- Holds the fixed end of a robot's cable trunk inside the base, where the trunk starts to twist with the swing axis.
- Datum: rear face of the connector box's front wall (x = 0, forward positive), the middle plane (y = 0) and the floor (z = 0).
- The wall has two M6 threads at y ±28, z 28, reached only from behind. Above them is an opening, y ±68, z 36 to 115, which leads into a tunnel. Behind the wall the box's own floor lies at z 14, with a 4 mm fillet where the two meet.
- The trunk runs forward with its centre at x 54, y 0, z 69. A bought 32 mm clip holds it; the clip's M6 screw stands upright at x 54, y −27, on a seat at z 50.
- The trunk is clipped on outside, then pushed in through the opening.
- Load: 30 N from the trunk, in any direction.
- Indoors, some dust. 400 a year.

The clip needs a level seat 54 mm in front of a wall that can only be screwed from behind. One bend does this: a short leg hangs down against the wall, and a flat tongue runs forward through the opening.

I laser-cut it from 6.35 mm S235, bend it once, drill and tap it in a jig, and paint it. Strength does not set the thickness: 30 N at 54 mm on a section 80 mm wide gives only 3 MPa. The thread does. At 6.35 mm the clip's M6 screw finds six turns in the plate itself, so no nut is needed under it.

The tongue is 80 mm wide and passes the 136 mm opening with 28 mm to spare on each side. The bend has an inner radius equal to the thickness, and carries the tongue over the wall's edge with 7.6 mm between them. Front and lower corners are rounded to 6 mm, as the piece is pushed in beside cables.

CAD program (FreeCAD, mm):

```python
"""Trunk bracket. It is clipped to the trunk outside, pushed into the base's tunnel, and screwed on from behind.
The origin is on the swing axis, at the floor: the brief's x = 0 is x = -414 here (BOX_FRONT)."""

import math
import FreeCAD as App
import Part
from FreeCAD import Vector

X, Y, Z = Vector(1, 0, 0), Vector(0, 1, 0), Vector(0, 0, 1)


def polar(length, angle):
    return length * math.cos(math.radians(angle)), length * math.sin(math.radians(angle))


CLEAR = {3: 3.4, 4: 4.5, 5: 5.5, 6: 6.6, 8: 9, 10: 11, 12: 13.5, 16: 17.5, 20: 22}
BOX_FRONT = -414
BRACKET_SCREWS = [Vector(BOX_FRONT, y, 28) for y in (-28, 28)]
STAND_T = 6.35
BASE_CLIP, TRUNK_BRACKET_HALF, TRUNK_BRACKET_END, TRUNK_BRACKET_TOE = Vector(-360, -27, 50), 40, -348, 19
TRUNK_KNEE = Vector(BOX_FRONT + STAND_T, 0, BASE_CLIP.z - 2 * STAND_T)

half = TRUNK_BRACKET_HALF


def bend(radius):
    """A quarter turn about the knee, from the top plate to the leg, on the bracket's side."""
    start, middle, end = [TRUNK_KNEE + Vector(x, -half, z) for x, z in (polar(radius, angle) for angle in (90, 135, 180))]
    return Part.Arc(start, middle, end).toShape()


def line(x0, z0, x1, z1):
    return Part.LineSegment(Vector(x0, -half, z0), Vector(x1, -half, z1)).toShape()


top, under = BASE_CLIP.z, BASE_CLIP.z - STAND_T
back = BOX_FRONT - STAND_T
profile = Part.Wire([
    line(TRUNK_BRACKET_END, top, TRUNK_KNEE.x, top),
    bend(2 * STAND_T),
    line(back, TRUNK_KNEE.z, back, TRUNK_BRACKET_TOE),
    line(back, TRUNK_BRACKET_TOE, BOX_FRONT, TRUNK_BRACKET_TOE),
    line(BOX_FRONT, TRUNK_BRACKET_TOE, BOX_FRONT, TRUNK_KNEE.z),
    bend(STAND_T).reversed(),
    line(TRUNK_KNEE.x, under, TRUNK_BRACKET_END, under),
    line(TRUNK_BRACKET_END, under, TRUNK_BRACKET_END, top),
])
bracket = Part.Face(profile).extrude(Y * (2 * half))

# the corners of the end and the toe
corners = [e for e in bracket.Edges if abs(e.Length - STAND_T) < 1e-4 and abs(abs(e.CenterOfMass.y) - half) < 1e-4]
bracket = bracket.makeFillet(6, corners)

clip_thread = Part.makeCylinder(6 / 2, STAND_T + 2, BASE_CLIP + Z, -Z)
screws = [Part.makeCylinder(CLEAR[6] / 2, STAND_T + 2, spot + X, -X) for spot in BRACKET_SCREWS]
bracket = bracket.cut([clip_thread] + screws)

result = bracket
Part.show(result)
```
